- We need 80,000 a year of the upright that stands at each corner of a square candle lantern and also serves as its foot. One design must suit all four corners.
- Datum: the table, and the outer corner of the 150 mm square body.
- A floor tray, 148.8 mm square outside, fits into the corner from 10 to 22 mm above the table. Its edges start 1.2 mm from the tray's own corner.
- Two top rails lie in the same planes as the tray's edges, from 181 mm upward. They end 2.4 mm short of the corner of those planes.
- The roof's underside, seam included, is 207 mm above the table at this corner.
- At least 120 mm of each 150 mm side must stay open between posts.
- When the lantern is snatched up, a post carries up to about 20 N of tension.
- People handle it, and its foot stands on furniture.

An angle touches the tray and the rails on both sides of the corner, and it is stiff without being thick. I fold it from 0.6 mm DC01 strip, with legs of 13 mm and an inside radius of 0.6 mm. Two such legs leave 124 mm of a side open.

The length is 205 mm, which stays 2 mm under the roof's seam. The same section runs the whole way, so the lowest 10 mm become the foot with no extra piece. The free corners at the foot are rounded to 1.5 mm, so they don't dig into a table or a finger.

Strength is no concern: 20 N on about 15 mm² of steel is under 2 MPa. A progressive die trims, folds and parts the post. With both legs equal and no holes, one piece fits every corner. It is spot welded to the tray and rails, then painted with the body.

The part in CadQuery (millimetres):

```python
"""Post."""

import cadquery as cq

T = 0.6
R = 0.6                     # inside bend radius
FLANGE = 13                 # width of each leg
POST_H = 205                # ends under the roof
FOOT_R = 1.5

post = (
    cq.Workplane("XY")
    .polyline([(0, 0), (FLANGE, 0), (FLANGE, T), (T, T), (T, FLANGE), (0, FLANGE)])
    .close()
    .extrude(POST_H)
    .edges(cq.selectors.NearestToPointSelector((0, 0, POST_H / 2)))
    .fillet(R + T)
    .edges(cq.selectors.NearestToPointSelector((T, T, POST_H / 2)))
    .fillet(R)
    .edges("<Z and (>X or >Y)")
    .fillet(FOOT_R)
)

result = post
```
